- Large half of the first compound gear in a micro servo; turns at up to 5,800 rpm in grease.
- Datum: the gear's axis and the wheel's underside.
- Driven by a 7-tooth pinion, module 0.3, 20°, profile shift +0.6, tip 2.95 mm, 4.95 mm away.
- It must be fixed to its own small pinion, whose eight stub teeth measure 2.84 mm over their tips and are 0.7 mm long. They are bronze, with a lead-in from below.
- A fixed boss 3.6 mm across stands 6.0 mm away at the same height.
- The next wheel passes 1.0 mm above the datum, and this gear can rise 0.15 mm.
- Passes on 6.2 mN m at a stall.
- Yearly need: 100,000.

Pinion and centre distance give 26 teeth, with a shift of -0.6 to match. The tip is 8.1 mm, which leaves 6.0 - 4.05 - 1.8 = 0.15 mm to the boss. The backlash of 0.03 mm is taken off these teeth, so the pinion keeps its full thickness.

The tooth force is only 6.2 / 3.9 = 1.6 N, so a 0.7 mm face in free-cutting brass is enough and cuts quickly. The wheel is turned from bar, reamed and hobbed on that bore, which keeps the teeth true to it.

The bore is a plain 2.8 mm, 0.04 mm under the stub teeth. They bite in as a knurl at any angle, with no key to line up. One end has a 0.1 mm chamfer.

CAD program (CadQuery, mm):

```python
"""First wheel."""

import math
import cadquery as cq

MODULE = 0.3
PRESSURE_ANGLE, ROOT_R = 20, 0.1
BACKLASH = 0.03  # a mesh; it comes off the wheel's teeth


class Gear:
    def __init__(self, teeth, shift, tip_d, backlash):
        self.teeth, self.shift, self.tip_d, self.backlash = teeth, shift, tip_d, backlash


WHEEL_1 = Gear(26, -0.6, 8.1, BACKLASH)
THIN_FACE = 0.7
MID_HUB_D = 2.8
BREAK = 0.1


def flank(gear, r, side, tooth=0):
    """The point at radius r on one side (-1, 1) of an involute tooth; tooth 0 lies on +x."""
    alpha = math.radians(PRESSURE_ANGLE)
    phi = math.acos(min(1, MODULE * gear.teeth / 2 * math.cos(alpha) / r))
    half_tooth = (math.pi / 2 + 2 * gear.shift * math.tan(alpha) - gear.backlash / MODULE) / gear.teeth
    angle = side * (half_tooth + math.tan(alpha) - alpha - math.tan(phi) + phi) + tooth * math.tau / gear.teeth
    return r * math.cos(angle), r * math.sin(angle)


def toothed(gear, face):
    """A gear's outline, extruded to its face width, with rounded roots."""
    pitch_r, tip_r = MODULE * gear.teeth / 2, gear.tip_d / 2
    base_r, root_r = pitch_r * math.cos(math.radians(PRESSURE_ANGLE)), pitch_r - MODULE * (1.25 - gear.shift)
    radii = [base_r + (tip_r - base_r) * (k / 4) ** 1.5 for k in range(5)]
    outline = cq.Workplane("XY").moveTo(*flank(gear, base_r, -1))
    for k in range(gear.teeth):
        middle = k * math.tau / gear.teeth
        outline = (
            outline
            .spline([flank(gear, r, -1, k) for r in radii[1:]], includeCurrent=True)
            .threePointArc((tip_r * math.cos(middle), tip_r * math.sin(middle)), flank(gear, tip_r, 1, k))
            .spline([flank(gear, r, 1, k) for r in radii[-2::-1]], includeCurrent=True)
            .lineTo(*flank(gear, root_r, 1, k))
            .lineTo(*flank(gear, root_r, -1, k + 1))
            .lineTo(*flank(gear, base_r, -1, k + 1))
        )
    return (
        outline.close()
        .extrude(face)
        .edges("|Z")
        .filter(lambda e: math.hypot(e.Center().x, e.Center().y) < (root_r + base_r) / 2)
        .fillet(ROOT_R)
    )


gear = WHEEL_1
face = THIN_FACE
bore = MID_HUB_D

result = (
    toothed(gear, face)
    .faces(">Z")
    .workplane(origin=(0, 0, face))
    .cskHole(bore, bore + 2 * BREAK, 90)
)
```
